Behind an air cylinder's piston a ring magnet trips the position switches. This piece holds it and takes the blow of the rear stop. Distances run backward from the piston's rear face.

- Piston: recess 19.8 wide, 1.5 deep
- Magnet: 31 x 22 x 3, brittle, so it must not be clamped
- M8 x 16 cap screw, head 13 x 8, through carrier and piston into the rod, whose end lies 4 mm in front of the datum; at least 11 mm must enter it
- The screw's head may reach back to 8.8
- Bumper, 25 outside and 18 inside, strikes at 4.6 with up to 2.5 kN
- Cylinder bore 32
- 10,000 a year

The screw must clamp metal and leave the magnet free. The hub is therefore 6.1 long and bottoms in the piston's recess, which leaves 3.2 mm between flange and piston for the 3 mm magnet.

The flange is 30 across and 1.4 thick. The bumper strikes it out to 25, so the magnet's seat is made 21.8, as wide as the magnet allows. Only the outer 1.6 mm of the struck ring is then unsupported.

A counterbore 14 wide and 4 deep sinks half the screw's head. The head ends 8.6 mm back, inside the limit, and 11.4 mm of screw enters the rod. Under the head 2.1 mm of metal remains.

It is a plain turned piece in 6061-T6, which is not magnetic and so leaves the field to the switches.

The part in CadQuery (millimetres):

```python
"""Magnet carrier. z runs forward from the face that the bumper strikes; the piston's rear face is at z = 4.6."""

import cadquery as cq

EDGE = 0.3  # edge break
CARRIER_D, CARRIER_FLANGE = 30, 1.4
HUB_SEAT, HUB_PLAY, PILOT = 19.8, 0.06, 1.5
MAGNET_ID = 22
MAGNET_T = 3
MAGNET_PLAY = 0.2
MAGNET_SEAT = MAGNET_ID - 0.2  # backs the flange where the bumper strikes it
CARRIER_L = CARRIER_FLANGE + MAGNET_T + MAGNET_PLAY + PILOT  # the hub bottoms, so the bolt doesn't crush the magnet
PISTON_HOLE = 8.5
SCREW_CBORE_D, SCREW_CBORE_DEPTH = 14, 4

hub = cq.Workplane("XY").circle((HUB_SEAT - HUB_PLAY) / 2).extrude(CARRIER_L)

carrier = (
    cq.Workplane("XY")
    .circle(CARRIER_D / 2)
    .extrude(CARRIER_FLANGE)
    .union(cq.Workplane("XY").circle(MAGNET_SEAT / 2).extrude(CARRIER_FLANGE + MAGNET_T))
    .faces(">Z")
    .edges()
    .chamfer(EDGE)
    .union(hub)
    .faces("<Z")
    .workplane()
    .hole(SCREW_CBORE_D, SCREW_CBORE_DEPTH)
    .faces("<Z or >Z")
    .edges()
    .chamfer(EDGE)
    .faces("<Z")
    .workplane()
    .hole(PISTON_HOLE)
)

result = carrier
```
